A car charging plug needs a socket that joins the car's 2.8 mm earth pin to the lead. Sizes are in mm, positions from the plug's shoulder, "ahead" toward the car.

- A bought louvre band, 3.7 outside and 10 long, grips the pin and stays captive.
- The pin may reach to 4 ahead.
- Earth must connect first: the other bands grip at 21.5 and 19 ahead.
- It slides from behind into a nylon bore, at least 5.25 wide from 29.4 to 13.1 ahead, then 6.65.
- A rubber seal with a 5.9 hole grips it 7 to 11 behind, then comes a retainer with a 5.6 slot.
- Two stranded copper wires, 5.3 and 0.3 mm², are crimped in. Resin up to 25 behind must cover the crimp and 3 of insulation.
- It carries fault current until a breaker trips, and a 100 N push.
- Damp air, 50 °C; 20,000 a year.

Every section is round, so I turn the contact from copper bar and silver it against damp air. Copper loses its spring when warm, so the bought band does the gripping.

- **Mouth:** the band sits in a 3.7 mm seat behind a lip rolled in to 3.1 mm, which shuts it in. 
- **Order:** the tip lies 29 mm ahead, which puts the band's middle at 23.5 mm, 2 mm before the next contact's.
- **Body:** it is 6.5 mm across, from 13 mm ahead to 11 mm behind. Its front shoulder meets the bore's step when the pin is pulled out, and its rear one meets the retainer when the pin is pushed in.
- **Crimp:** a 3.5 mm hole, 9 mm deep, takes both wires. The barrel ends 22 mm behind, which leaves 3 mm of resin over the insulation.
- **Section:** the thinnest, round the band, has π/4 × (5² − 3.7²) = 8.9 mm², more than the wires bring.

The part in FreeCAD (millimetres):

```python
"""Earth contact."""

import FreeCAD as App
import Part
from FreeCAD import Vector

SEAL_END = 11
BODY_FROM = -13
PIN_REACH = -4
CRIMP_END = 22
CRIMP_DEPTH = 9
LIP = 0.5
CONTACTS = {  # pins and places to SAE J1772; earth mates first and the signals last
    "power": dict(at=[(-7.85, 6.8), (7.85, 6.8)], pin=3.6, tube=10.4, tip=-27, band=4.5, seat=10, socket=6, body=7.5, crimp=6.2, wire=4.3, core=5.7),
    "earth": dict(at=[(0, -10.6)], pin=2.8, tube=9.5, tip=-29, band=3.7, seat=10, socket=5, body=6.5, crimp=5.2, wire=3.5, core=4.9),
    "signal": dict(at=[(-10.65, -5.6), (10.65, -5.6)], pin=1.5, tube=7.1, tip=-23, band=2.4, seat=7, socket=3.4, body=5, crimp=2.8, wire=1.5, core=2.4)}


def turned(*profile):
    """A solid of revolution about z from (diameter, z) corners."""
    points = [Vector(d / 2, 0, z) for d, z in profile]
    face = Part.Face(Part.makePolygon(points + points[:1]))
    return face.revolve(Vector(0, 0, 0), Vector(0, 0, 1), 360)


def mouth(c):
    """Where a socket ends as turned, before its mouth is rolled in to a lip."""
    return round(c["tip"] - LIP * (c["band"] ** 2 - (c["pin"] + 0.3) ** 2) / (c["socket"] ** 2 - c["band"] ** 2), 1)


c = CONTACTS["earth"]
rolled = True

bore, step, stop = c["pin"] + 0.3, c["tip"] + LIP + c["seat"], CRIMP_END - CRIMP_DEPTH
tip = c["tip"] if rolled else mouth(c)
lip = [(c["band"], tip + LIP), (bore, tip + LIP), (bore, tip)] if rolled else [(c["band"], tip)]

result = turned((0, PIN_REACH + 0.3 * bore), (bore, PIN_REACH), (bore, step + 0.3 * (c["band"] - bore)), (c["band"], step), *lip,
                (c["socket"] - 0.4, tip), (c["socket"], tip + 0.2), (c["socket"], BODY_FROM), (c["body"], BODY_FROM), (c["body"], SEAL_END), (c["crimp"], SEAL_END),
                (c["crimp"], CRIMP_END - 0.2), (c["crimp"] - 0.4, CRIMP_END), (c["wire"], CRIMP_END), (c["wire"], stop), (0, stop - 0.3 * c["wire"]))
Part.show(result)
```
